Two of these in each quadcopter, 120,000 a year, carry the battery's current to a circuit board: 7.5 A at full throttle and 10.5 A in peaks. Measured from the centre of a 1.2 mm plated hole and from the underside of the 0.8 mm board, the battery's spring fork grips a 0.5 mm blade 4.5 to 4.9 mm to the rear and 8.8 mm down, in a socket slot 3 mm high that starts at 3.5 mm and is free to 7.0 mm. Each battery change pushes and pulls on the contact, and a moulded slot can take that force: it runs from 1.1 mm ahead of the hole to 1.5 mm behind it, its rear wall ends 10.6 mm below the board, and its floor lies 12.4 mm down.

Everything lies in one plane, so a flat blank does the whole job without a bend. It is stamped from 0.5 mm brass, the thickness that the fork wants, with its tip coined before the outline is cut, so that the metal squeezed out is trimmed off, then tumbled to take off the burrs, plated with 2 µm of nickel to keep the brass's zinc out of the gold, and flashed with gold for the sliding contact.

The upright is 2.0 mm wide, which gives 1 mm² of section. Over some 13 mm of path that is about 0.8 milliohm, or 0.05 W at 7.5 A.

At the top a pin 1.0 mm wide passes the hole, since its diagonal is 1.12 mm, and the shoulders beside it seat on the board. The blade is 2.2 mm high with bevelled corners to find the socket's slot in height, and its tip reaches 6.4 mm, well past the grip. Across its thickness a square tip would have only 0.15 mm to each side in the fork's 0.8 mm mouth, while the battery can sit 0.25 mm off centre in its bay, and then the tip would butt against the fork. So both faces are coined over the last 1 mm, which leaves the tip 0.2 mm thick; that gives 0.3 mm to each side, enough for a battery pushed in straight. One pushed in askew can stand 0.42 mm off at the fork, since the bay's ribs leave it 0.34 mm to each side, and would still butt. The lower shell's designer is therefore asked to bring the foremost pair of ribs 0.2 mm closer to the battery on each side; then it is at most 0.2 mm off there. A foot 2.35 mm long goes 12 mm down into the moulded slot, so once its slight play is taken up, the battery's push goes into the plastic and not into the solder.

The part in OpenSCAD (millimetres):

```openscad
// Battery contact, drawn flat: x runs to the rear and y up. The hole's centre is at x = -19.6, the board's underside at y = 20.

$fn = 96;

CONTACT_T = 0.5;
CONTACT_Y = -19.6;
CONTACT_Z = 11.2;
CONTACT_W = 2.2;
CONTACT_TIP = -13.2;
TIP_T = 0.2;
COIN_L = 1.0;
CONTACT_FOOT = 8;
FLIGHT_Z = 20;
CONTACT = [
    [CONTACT_Y - 1, CONTACT_FOOT],
    [CONTACT_Y + 1.35, CONTACT_FOOT],
    [CONTACT_Y + 1.35, CONTACT_Z - CONTACT_W / 2],
    [CONTACT_TIP - 0.6, CONTACT_Z - CONTACT_W / 2],
    [CONTACT_TIP, CONTACT_Z - 0.5],
    [CONTACT_TIP, CONTACT_Z + 0.5],
    [CONTACT_TIP - 0.6, CONTACT_Z + CONTACT_W / 2],
    [CONTACT_Y + 1, CONTACT_Z + CONTACT_W / 2],
    [CONTACT_Y + 1, FLIGHT_Z],
    [CONTACT_Y + 0.5, FLIGHT_Z],
    [CONTACT_Y + 0.5, FLIGHT_Z + 1.6],
    [CONTACT_Y - 0.5, FLIGHT_Z + 1.6],
    [CONTACT_Y - 0.5, FLIGHT_Z],
    [CONTACT_Y - 1, FLIGHT_Z],
];

coin = (CONTACT_T - TIP_T) / 2;

// wedge under the tip, its slope carried on past both ends of the coined length
module coin_profile() {
    polygon([
        [CONTACT_TIP - 2 * COIN_L, -coin],
        [CONTACT_TIP + COIN_L, -coin],
        [CONTACT_TIP + COIN_L, 2 * coin],
    ]);
}

module contact() {
    difference() {
        linear_extrude(CONTACT_T)
            polygon(CONTACT);
        // both faces of the tip are coined, to lead it into the fork
        translate([0, FLIGHT_Z, 0])
            rotate([90, 0, 0])
                linear_extrude(FLIGHT_Z) {
                    coin_profile();
                    translate([0, CONTACT_T])
                        mirror([0, 1])
                            coin_profile();
                }
    }
}

contact();
```
